Between the frame and the cover of an outdoor quadcopter runs a joint that must keep out light rain and close again after each repair. In mm, with x and y from the body's middle and z from the ground under the quadcopter's feet, the frame's flat rim lies at z = 43.25 and reaches from 0.2 outside to 1.3 inside a closed curve through (0, 66), (13, 65.5), (26, 64), (38, 61), (48, 55), (54.5, 47), (57, 38), (56, 28), (52.5, 18), (49, 9) and (47.5, 0), mirrored about both axes; the cover's groove above it reaches from 0.45 outside to 1.6 inside, with its roof at z = 44.6. Only four small screws near the ends pull the joint together, so the seal must be soft, and 2,000 are needed a year.

With four screws on a long, thin rim, a solid rubber ring would lift the cover between them. Closed-cell foam yields at a light load and does not soak up water.

The gap between rim and groove is 44.6 − 43.25 = 1.35 mm. Foam 2 mm high is squeezed there by 0.65 mm, a third, which leaves some sealing where the rim is not quite flat.

The ring is 1.55 mm wide and lies over the rim. It has 0.25 mm of room on each side of the groove, into which it can spread. It is cut as one closed ring from flat sheet, so there is no joint to leak, and both edges come from one stroke of the die. The sheet has an adhesive back that keeps so thin a ring in the groove when the cover is lifted.

CAD program (CadQuery, mm):

```python
"""Cover gasket."""

import cadquery as cq

PLAN = [(0, 66), (13, 65.5), (26, 64), (38, 61), (48, 55), (54.5, 47), (57, 38),
        (56, 28), (52.5, 18), (49, 9), (47.5, 0)]
GROOVE, GROOVE_TOP, GASKET_HEIGHT = (0.45, -1.6), 44.6, 2  # foam, squeezed by a third


def outline(offset=0):
    """The points of the body's outline, moved out by offset."""
    half = PLAN + [(x, -y) for x, y in PLAN[-2::-1]]
    ring = [cq.Vector(x, y, 0) for x, y in half + [(-x, y) for x, y in half[-2:0:-1]]]
    outward = [cq.Vector(0, 0, 1).cross(ring[(k + 1) % len(ring)] - ring[k - 1]).normalized() for k in range(len(ring))]
    return [(p + n * offset).toTuple() for p, n in zip(ring, outward)]


outer = outline(GROOVE[0] - 0.25)
inner = outline(GROOVE[1] + 0.25)
parameters = list(range(len(outer) + 1))

result = (
    cq.Workplane("XY", origin=(0, 0, GROOVE_TOP))
    .spline(outer, periodic=True, parameters=parameters, makeWire=True)
    .spline(inner, periodic=True, parameters=parameters, makeWire=True)
    .extrude(-GASKET_HEIGHT)
)
```
